A 128 kg benchtop coating machine needs a floor that closes its electrical bay from below and is welded under two 40 mm frame tubes at x ±210 mm from its centre. Sheet covers round it leave 582 x 797 mm with 48.5 mm corners and take M4 screws at x ±120, y ±382.5; M8 feet with up to 630 N each screw into 40 mm square, 8 mm thick steel plates welded under the floor at x ±210, y -352 and 314, and their stems rise into the tubes, M14 drain unions pass at (-255, 75), (77, -356) and (246, -356), and an 80 mm fan at (-105, 188) draws air in through a filter held by M4 screws on a 71.5 mm square. The air must leave downward beyond the bay, which ends at x ±185 and y ±295, through openings too narrow for a finger; we need 60 a year.

The floor has 115 openings and no bends, and it joins a steel frame, so I laser cut it from 2 mm S235 and weld it in. At 581 x 796 mm with 48 mm corners it leaves 0.5 mm to the covers all round.

Two millimetres is enough because each foot pushes its 8 mm plate straight up towards the tube above: the sheet is squeezed between the two, not bent. The 10 mm holes let the M8 stems pass freely.

The fan draws through eleven 4 mm slots inside a 76 mm circle, about 2,700 mm² in all. The air leaves by 89 slots of 36 x 4 mm, 19 at the front and 70 between the right tube and the cover. They give 89 x 141 = 12,500 mm², over four times the inlet, so the way out hardly holds the air back. The filter's four holes are 5.4 mm, for pressed-in M4 nuts, as 2 mm of sheet holds under three turns of thread.

CAD program (build123d, mm):

```python
"""Floor plate."""

import math
from collections import namedtuple
from build123d import *

RIGHT = (1, 0, 0)
BACK = (0, 1, 0)
UP = (0, 0, 1)
WIDTH, LENGTH, CORNER_R = 585, 800, 50
SKIRT_Z = 70
SHEET = 1.5
BULKHEAD_HOLE = 14.3
LUG_X = 120
LUG_HOLE = 16
FOOT_X = 210
FOOT_Y = (-352, 314)
FLOOR_T = 2
FOOT_HOLE = 10
FLOOR_GAP, AIR_SLOT_W, GRILLE_R, GRILLE_SLOTS = 0.5, 4, 38, (6.5, 11)  # too narrow for a finger; slots: pitch, number
OUTLET_L, FRONT_OUTLET, SIDE_OUTLET = 36, (-365, (-25, 8, 19)), (261, (0, 8, 70))  # the air leaves downward; rows: middle, pitch, number
AIR_FILTER_T = 3
DRAIN = (-255, 75)  # the drip tray empties through the floor, outside the bay
INSIDE_X = WIDTH / 2 - SHEET
INSIDE_Y = LENGTH / 2 - SHEET
GUTTER_DRAIN_Y = -356
GUTTER_UNION_X = (77, 246)
FAN_AT = (-105, 188)
FAN_PITCH = 71.5
CLEARANCE = {2.5: 2.9, 3: 3.4, 4: 4.5, 5: 5.5, 6: 6.6, 8: 9}
COUNTERBORE = {2.5: 5, 3: 6.5, 4: 8, 5: 9.5, 6: 11, 8: 15}
CLINCH = {3: (4.2, 6.3, 1.5), 4: (5.4, 7.9, 2)}  # shank, body, height
BUTTON = "Button screw"
SUNK = "Countersunk screw"
Bolts = namedtuple("Bolts", "kind m length way grip seats")


def grid(xs, ys, zs):
    xs, ys, zs = (v if isinstance(v, (list, tuple)) else [v] for v in (xs, ys, zs))
    return [(x, y, z) for x in xs for y in ys for z in zs]


def pair(middle, offset):
    return [middle - offset, middle + offset]


def row(middle, pitch, count):
    return [middle + pitch * (k - (count - 1) / 2) for k in range(count)]


def ahead(point, way, distance):
    return tuple(p + w * distance for p, w in zip(point, way))


FEET = grid(pair(0, FOOT_X), FOOT_Y, 0)
DRAINS = [(*DRAIN, SKIRT_Z), *grid(GUTTER_UNION_X, GUTTER_DRAIN_Y, SKIRT_Z)]
AIR_FILTER_BOLTS = Bolts(SUNK, 4, 8, UP, AIR_FILTER_T, grid(pair(FAN_AT[0], FAN_PITCH / 2), pair(FAN_AT[1], FAN_PITCH / 2), SKIRT_Z - AIR_FILTER_T))
LUG_BOLTS = Bolts(BUTTON, 4, 8, UP, FLOOR_T, grid(pair(0, LUG_X), pair(0, INSIDE_Y - LUG_HOLE), SKIRT_Z))
FLOOR_AT = (0, 0, SKIRT_Z)
CUT = Mode.SUBTRACT
STANDING = (Align.CENTER, Align.CENTER, Align.MIN)
ORIGIN = (0, 0, 0)


def facing(point, way=UP, x_dir=None):
    """The place at point whose z runs along way."""
    return Plane(origin=point, z_dir=way, x_dir=x_dir or (BACK if abs(way[0]) > 0.001 and abs(way[1]) < 0.001 else RIGHT if abs(way[0]) < 0.001 else UP)).location


def local(points, origin):
    return [ahead(p, origin, -1) for p in points]


def span(size):
    return size if isinstance(size, (tuple, list)) else (-size / 2, size / 2)


def rounds(points, way, d, length, mode=Mode.ADD):
    with Locations(*[facing(p, way) for p in points]):
        Cylinder(d / 2, length, align=STANDING, mode=mode)


def drill(points, way, d, depth):
    rounds(points, way, d, depth, CUT)


def thread_mouths(bolts, origin):
    return [ahead(p, bolts.way, bolts.grip) for p in local(bolts.seats, origin)]


def clinch_for(bolts, origin, thick):
    drill(thread_mouths(bolts, origin), bolts.way, CLINCH[bolts.m][0], thick)


def clear_for(bolts, origin, counterbore=0):
    seats = local(bolts.seats, origin)
    drill(seats, bolts.way, CLEARANCE[bolts.m], bolts.grip)
    if counterbore:
        drill([ahead(p, bolts.way, -counterbore) for p in seats], bolts.way, COUNTERBORE[bolts.m], counterbore)
    if bolts.kind == SUNK:
        with Locations(*[facing(p, bolts.way) for p in seats]):
            Cone(1.12 * bolts.m, bolts.m / 2, 0.62 * bolts.m, align=STANDING, mode=CUT)


def outline(corners):
    """A face from corners (u, v) or (u, v, radius)."""
    points, ends = [Vector(c[0], c[1]) for c in corners], []
    for k, (corner, p) in enumerate(zip(corners, points)):
        a, b = (points[k - 1] - p).normalized(), (points[(k + 1) % len(points)] - p).normalized()
        r, half = corner[2] if len(corner) > 2 else 0, math.radians(a.get_angle(b)) / 2
        ends.append((p + a * (r / math.tan(half)), p + (a + b).normalized() * (r / math.sin(half) - r), p + b * (r / math.tan(half))) if r else (p,))
    edges = [Edge.make_three_point_arc(*e) for e in ends if len(e) == 3]
    edges += [Edge.make_line(a[-1], b[0]) for a, b in zip(ends, ends[1:] + ends[:1]) if (a[-1] - b[0]).length > 1e-6]
    return Face(Wire(edges))


def oblong(u, v, r=0):
    (u0, u1), (v0, v1) = sorted(span(u)), sorted(span(v))
    return [(u0, v0, r), (u1, v0, r), (u1, v1, r), (u0, v1, r)]


def prism(axis, corners, limits, mode=Mode.ADD):
    """An outline extruded between limits along the axis: corners are (y, z) for X, (x, z) for Y and (x, y) for Z."""
    plane, way = {"X": (Plane.YZ, RIGHT), "Y": (Plane.XZ, BACK), "Z": (Plane.XY, UP)}[axis]
    start, end = sorted(span(limits))
    extrude(Pos(ahead(ORIGIN, way, start)) * (plane * outline(corners)), amount=end - start, dir=way, mode=mode)


with BuildPart() as plate:
    prism("Z", oblong(2 * (INSIDE_X - FLOOR_GAP), 2 * (INSIDE_Y - FLOOR_GAP), CORNER_R - SHEET - FLOOR_GAP), (0, FLOOR_T))
    drill(FEET, UP, FOOT_HOLE, FLOOR_T)
    clear_for(LUG_BOLTS, FLOOR_AT)
    drill(local(DRAINS, FLOOR_AT), UP, BULKHEAD_HOLE, FLOOR_T)
    clinch_for(AIR_FILTER_BOLTS, FLOOR_AT, FLOOR_T)
    with BuildSketch():
        for y in row(0, *GRILLE_SLOTS):  # fan grille
            with Locations((FAN_AT[0], FAN_AT[1] + y)):
                SlotOverall(round(2 * math.sqrt(GRILLE_R**2 - y**2)), AIR_SLOT_W)
        with Locations(*grid(row(*FRONT_OUTLET[1]), FRONT_OUTLET[0], 0)):
            SlotOverall(OUTLET_L, AIR_SLOT_W, rotation=90)
        with Locations(*grid(SIDE_OUTLET[0], row(*SIDE_OUTLET[1]), 0)):
            SlotOverall(OUTLET_L, AIR_SLOT_W)
    extrude(amount=FLOOR_T, mode=CUT)

result = plate.part
```
